Small idle rollers support the feet of a 0.9 kg toy robot, two under each toe and one under each heel. A single part should serve all six places.

- Toe axle: 7 mm above the floor, with the roller standing on it. Heel axle: 7.3 mm up, with the roller just clear of the floor.
- Axles: 2 mm steel pins with chamfered ends that turn in plastic slots. A hand press pushes them through the rollers, which already stand in their openings and then turn with them.
- Openings in the sole: 6.5 mm wide and 14.8 mm long at the tightest.
- The toe rollers sit 64 mm ahead of the driven wheels, so they are dragged sideways whenever the robot turns.
- Load: at worst the whole weight, 9 N, on one roller.
- Yearly number: 360,000.

Sideways dragging decides the material: acetal slides easily on a hard floor and wears slowly, where a rubbery roller would hold the toe back.

The two axle heights ask for 14 mm across, which touches the floor at the toe and leaves 0.3 mm at the heel. The roller is 6 mm wide, with 0.25 mm on each side in the narrowest opening. Only a 2 mm band in the middle has the full diameter. The edges fall away by 0.8 mm, so they don't catch when the foot scrubs sideways.

A 1.96 mm bore presses on to the axle along the full width and has a lead-in at one end. One face is closed by a 2 mm web. Behind it the part is hollow between hub and rim, which avoids a thick, slowly cooling section. It is injection moulded in a plain mould, parted at the crown.

The part in CadQuery (millimetres):

```python
"""Roller. Its axle runs along z, and its closed face lies at z = 0."""

import cadquery as cq

WALL = 2
TIGHT = 0.04
SHAFT = 2
TYRE_WIDE = 6
ROLLER_D = 14
lead = 0.3

r = ROLLER_D / 2
roller = (
    cq.Workplane("XZ")
    .polyline([
        (0, 0), (r - 0.8, 0), (r, 2), (r, 4), (r - 0.8, TYRE_WIDE),
        (r - 2.1, TYRE_WIDE), (r - 2.2, WALL), (2.6, WALL), (2.5, TYRE_WIDE), (0, TYRE_WIDE),
    ])
    .close()
    .revolve(360, (0, 0, 0), (0, 1, 0))
)

# shaft hole, with a lead-in at the closed face
roller = roller.faces("<Z").workplane(origin=(0, 0, 0)).hole(SHAFT - TIGHT)
roller = roller.faces("<Z").edges(cq.selectors.RadiusNthSelector(0)).chamfer(lead)

result = roller
```
